- Front or rear member of a spraying drone's square frame; 4,000 a year.
- Datum: the beam's middle; x along it, y outward, z up.
- Cast corner shells hold each end between faces at z = ±25, through a notch 20 mm wide. They seat it from x = 98 to 150, with vertical M5 bolts at x = ±108 and ±134.
- A tank seat stands on top at x = 0, on one vertical M5 bolt.
- A panel hangs on four M5 bolts at x = ±80, z = ±11. Its back is at y = 20.
- The tank passes inside, at y = −29.
- Full thrust bends the middle with 200 N m, underside in tension. The panel's load is up to 314 N, 78 mm outward.
- Wet with pesticide and fertiliser.

The neighbours set a 20 × 50 mm outside, so I choose a stock box section in 6061-T6 with 2 mm walls, sawn to 292 mm and drilled. At the middle, less the bolt holes, its section modulus is about 2,300 mm³, so 200 N m gives some 87 MPa. The panel twists each half with 314 N × 78 mm / 2 = 12.2 N m. A closed box takes that at about 4 MPa; an open channel would twist far more.

No bolt may crush the thin walls. At the ends, spacers slide into the box round the corner bolts. For the seat and the panel, one wall has a larger hole, 8.2 or 10.2 mm, and the opposite wall 5.5 mm. A spacer passes the first and stands on the second, so each bolt squeezes one wall only. All holes are plain clearance holes, so the beam can be anodised all over without masking.

CAD program (CadQuery, mm):

```python
"""Cross beam."""

import cadquery as cq

FRAME = 180  # from the middle to each beam's centre line
BEAM_W, BEAM_H, BEAM_WALL, BEAM_R = 20, 50, 2, 3
BEAM_SHORT = 34  # a beam ends this far before the corner's middle
BEAM_BOLTS = (46, 72)  # from the corner's middle
PANEL_BOLT_X = 80
PANEL_BOLT_Z = 11
SPACER_D = 10
SEAT_SPACER = (8, 5.3, 50)
BOLT_HOLE_D = 5.5
SPACER_HOLE_DEPTH = 4  # through the near wall only

BEAM_L = 2 * (FRAME - BEAM_SHORT)

# Rectangular tube
bore = (
    cq.Workplane("YZ")
    .rect(BEAM_W - 2 * BEAM_WALL, BEAM_H - 2 * BEAM_WALL)
    .extrude(BEAM_L / 2, both=True)
    .edges("|X")
    .fillet(BEAM_R - BEAM_WALL)
)
beam = (
    cq.Workplane("YZ")
    .rect(BEAM_W, BEAM_H)
    .extrude(BEAM_L / 2, both=True)
    .edges("|X")
    .fillet(BEAM_R)
    .cut(bore)
)

# Bolt holes down through the beam: the corners' and the seat's
bolt_points = [(side * (FRAME - a), 0) for side in (-1, 1) for a in BEAM_BOLTS] + [(0, 0)]
beam_bolts = (
    cq.Workplane("XY")
    .pushPoints(bolt_points)
    .circle(BOLT_HOLE_D / 2)
    .extrude(BEAM_H, both=True)
)

# Seat spacer's hole in the bottom wall
seat_spacer = (
    cq.Workplane("XY", origin=(0, 0, -BEAM_H / 2))
    .circle((SEAT_SPACER[0] + 0.2) / 2)
    .extrude(SPACER_HOLE_DEPTH)
)

# Panel bolts across the beam, with their spacers' holes in the +Y wall
panel_bolts = (
    cq.Workplane("XZ")
    .rarray(2 * PANEL_BOLT_X, 2 * PANEL_BOLT_Z, 2, 2)
    .circle(BOLT_HOLE_D / 2)
    .extrude(BEAM_W, both=True)
)
panel_spacers = (
    cq.Workplane("XZ", origin=(0, BEAM_W / 2, 0))
    .rarray(2 * PANEL_BOLT_X, 2 * PANEL_BOLT_Z, 2, 2)
    .circle((SPACER_D + 0.2) / 2)
    .extrude(SPACER_HOLE_DEPTH)
)

result = beam.cut(beam_bolts).cut(seat_spacer).cut(panel_bolts).cut(panel_spacers)
```
